One shaft locks a pump's track block down on its tube when the user swings a lever half a turn. The datum is the shaft's axis and middle, in the locked position, seen from the front.

- It turns in a 10.1 mm bore through the block, up to 22.7 mm each side.
- A lever with a 5.03 mm seat is pressed in crosswise at the middle. The hand gives up to 40 N, 47.5 mm out. Locked, the lever points right, in a 5.4 mm wide slot in the block; it opens over the top to the left.
- A plastic plate at each end, from 26 to 30 mm, has at its top a mouth 6.35 mm wide, from 1.25 mm left of the axis to 5.1 mm right. Left of the mouth is a hook whose underside rises towards it by 30° and passes 4.75 mm from the axis. A 10.2 mm channel guides the shaft from 23 to 26 mm.
- Open, the ends drop through the mouths. Turned, they pull the block down against 210 N and must stay shut by themselves.
- Splashes of water and ethanol. 2,000 a year.

The block's bore calls for a 10 mm round, and the splashes for stainless; I use 303, turned to 59 mm length and then milled at both ends.

Over the last 4 mm each end is a D of 4.9 mm radius, cut flat 1 mm past the axis. It is thus 5.9 mm wide and drops through the 6.35 mm mouth with the flat upright. Half a turn brings the full side under the hook. The corner that meets the hook first is rounded to 1.5 mm, so it slides on the plastic without digging in.

To stay shut, the D has a small land parallel to the hook's slope, 0.15 mm lower than the crest beside it. At the end of the swing the crest passes the hook and the block rises about 0.17 mm onto the land; opening must first push it down again.

A 5 mm cross hole takes the lever as a press fit, and the lever in its slot then also keeps the shaft from sliding out.

The model, in build123d:

```python
"""Cam shaft."""

from build123d import *

CUT = Mode.SUBTRACT
CAM_D = 10
CAM_L = 59
CAM_FLAT = 1
CAM_END = 4
CAM_R = 4.9
CAM_NOSE = 1.5
HOOK_SLOPE = 30
OVER_CENTRE = 0.15  # the cam's land lies so far under its crest
LEVER_D = 5


def cam_section():
    """As it stands when shut: the land has passed under the hook, and the crest keeps it there."""
    with BuildSketch() as cam:
        Circle(CAM_R)
        split(bisect_by=Plane.YZ.offset(CAM_FLAT), keep=Keep.BOTTOM)
        fillet(cam.vertices().group_by(Axis.X)[-1], CAM_NOSE)
        split(bisect_by=Plane.YZ.rotated((0, 0, 90 + HOOK_SLOPE)).offset(CAM_R - OVER_CENTRE), keep=Keep.BOTTOM)
    return cam.sketch


with BuildPart() as cam:
    Cylinder(CAM_D / 2, CAM_L)
    chamfer(cam.edges().filter_by(GeomType.CIRCLE), 0.3)
    with BuildSketch(Plane.XY.offset(CAM_L / 2 - CAM_END), Plane.XY.offset(-CAM_L / 2)):
        Circle(CAM_D)
        add(cam_section(), mode=CUT)
    extrude(amount=CAM_END, mode=CUT)
    Cylinder(LEVER_D / 2, CAM_D, rotation=(0, 90, 0), mode=CUT)

result = cam.part
```
